Rinse water runs through an open polypropylene drain box, where a probe reads its resistivity. The reading counts only while the probe's tip is under water. A dam across the box has to see to that.

Sizes are from the box's floor and from the machine's rear plate, which forms one wall:
- The box is 60 mm wide inside, and 123 mm high above its floor.
- The probe is 13 mm thick and lies level, 23 mm above the floor and 36 mm from the rear plate. It passes through the dam, and its tip ends 25 mm beyond it, on the inlet side.
- 7.6 l/min arrives on the inlet side; the outlet is on the other.
- After the rinse the box must run dry by itself.
- Deionized water and dilute peroxide. 200 a year.

The probe's upper side lies 23 + 6.5 = 29.5 mm above the floor, so a crest at 35 mm keeps the tip covered. The rinse stands roughly 11 mm higher as it spills over, far below the box's rim.

The dam is a 60 × 35 mm plate, routed from 6 mm polypropylene so that it can be welded to floor and walls. The probe passes through a 13.5 mm hole, which leaves 5 mm of plate above it.

To empty the box, I cut one lower corner off at 4 mm. The triangle is 8 mm² and passes about 0.2 l/min at full depth; the gap round the probe adds a similar trickle. Both are small against 7.6 l/min, so the level holds during the rinse and falls to the floor afterwards.

The model, in build123d:

```python
"""Weir."""

from build123d import *

POST_Y1 = 632
WALL, THIN = 12, 6
SUMP_X0 = -60
SUMP_Z0 = 768
SUMP_OUT = 66
PROBE_Z = 803
PROBE_D, PROBE_L, WEIR_X, WEIR_H, WEIR_WEEP = 13, 85, -6, 35, 4
UP = (0, 0, 1)
RIGHT = (1, 0, 0)
LEFT = (-1, 0, 0)
REAR = (0, 1, 0)
UNDER = (Align.CENTER, Align.CENTER, Align.MAX)
HERE = Location()


def seat(at, out=UP, across=None):
    """A place whose z points along out and whose x along across."""
    return Plane(origin=at, x_dir=across or (REAR if abs(tuple(out)[0]) == 1 else None if tuple(out)[0] else RIGHT), z_dir=out).location


def outline(points, plane=Plane.XY):
    """A closed sketch through corners (u, v) or (u, v, radius)."""
    points = list(points)
    if sum(a[0] * b[1] - a[1] * b[0] for a, b in zip(points, points[1:] + points[:1])) < 0:
        points.reverse()
    with BuildSketch(plane) as sketch:
        Polygon(*[p[:2] for p in points], align=None)
        for p in points:
            if len(p) == 3:
                fillet(sketch.vertices().sort_by_distance((p[0], p[1], 0))[0], p[2])
    return sketch.sketch


def drill(seats, d, depth, place=HERE):
    """Holes from each seat down its axis, in the piece that stands at place."""
    with Locations(*[place.inverse() * s for s in seats]):
        Cylinder(d / 2, depth, align=UNDER, mode=Mode.SUBTRACT)


COVER_Y = POST_Y1 + THIN
SUMP_Y = POST_Y1 + THIN + (SUMP_OUT - THIN) / 2
WEIR = seat((WEIR_X, COVER_Y, SUMP_Z0 + WALL), RIGHT)
PROBE = seat((SUMP_X0, SUMP_Y + THIN, PROBE_Z), LEFT)

wide = SUMP_OUT - THIN
with BuildPart() as p:
    extrude(outline([(WEIR_WEEP, 0), (wide, 0), (wide, WEIR_H), (0, WEIR_H), (0, WEIR_WEEP)]), amount=THIN)
    drill([PROBE], PROBE_D + 0.5, PROBE_L, WEIR)

result = p.part
```
